The gripper of a small robot has two printed links, 3 mm thick and 9 wide, with a reamed 4.5 mm eye at each end. Each eye has to turn freely on a printed lever or slide, where an M2.5 screw with a 4.5 mm head goes into a metal insert of 3.5 mm outside diameter. The part wanted is the pivot between eye and screw: the screw must be fully tight while the link still moves. Each pivot carries about 12 N and swings back and forth through less than half a turn, in dust and without regular greasing. Twenty a year.

If the screw clamped the link itself, it would either jam or have to stay loose. So the screw clamps a bush, and the link turns on the bush.

The body is 3.4 mm long for a 3 mm link, which leaves 0.4 mm of end play. At 4.42 mm outside it has 0.08 mm of play in the eye. Its foot stands mainly on the metal insert, so the plastic takes little of the clamping force. A flange 7 mm across and 0.8 thick keeps the link on and gives the screw's head a seat. The bore is 2.7 mm for M2.5.

Brass C360 runs well dry against plastic and turns easily from rod, one piece after another. The pressure is low: 12 N over 4.42 × 3 mm is 0.9 MPa. A 0.3 mm chamfer at the foot guides the bush into the eye.

The part in build123d (millimetres):

```python
"""Pivot bush."""

from build123d import *

CLEAR = {2: 2.2, 2.5: 2.7, 3: 3.4, 4: 4.8, 5: 5.5, 6: 7, 10: 10.5}  # thread size: diameter of its clearance hole
BUSH_D, BUSH_LONG, BUSH_FLANGE_D, BUSH_FLANGE_T, BUSH_PLAY = 4.5, 3.4, 7, 0.8, 0.08


def spun(points, arc=360, mode=Mode.ADD):
    """An outline of (radius, z) turned about z; a third number rounds that corner."""
    with BuildSketch(Plane.XZ) as outline:
        Polygon(*(point[:2] for point in points), align=None)
        for x, y, *radius in points:
            if radius:
                fillet(outline.vertices().sort_by_distance((x, y, 0))[0], radius[0])
    return revolve(outline.sketch, Axis.Z, arc, mode=mode)


BUSH_OUTSIDE = [((BUSH_D - BUSH_PLAY) / 2 - 0.3, 0), ((BUSH_D - BUSH_PLAY) / 2, 0.3), ((BUSH_D - BUSH_PLAY) / 2, BUSH_LONG), (BUSH_FLANGE_D / 2, BUSH_LONG), (BUSH_FLANGE_D / 2, BUSH_LONG + BUSH_FLANGE_T)]

with BuildPart() as part:
    spun([*BUSH_OUTSIDE, (CLEAR[2.5] / 2, BUSH_LONG + BUSH_FLANGE_T), (CLEAR[2.5] / 2, 0)])

result = part.part
```
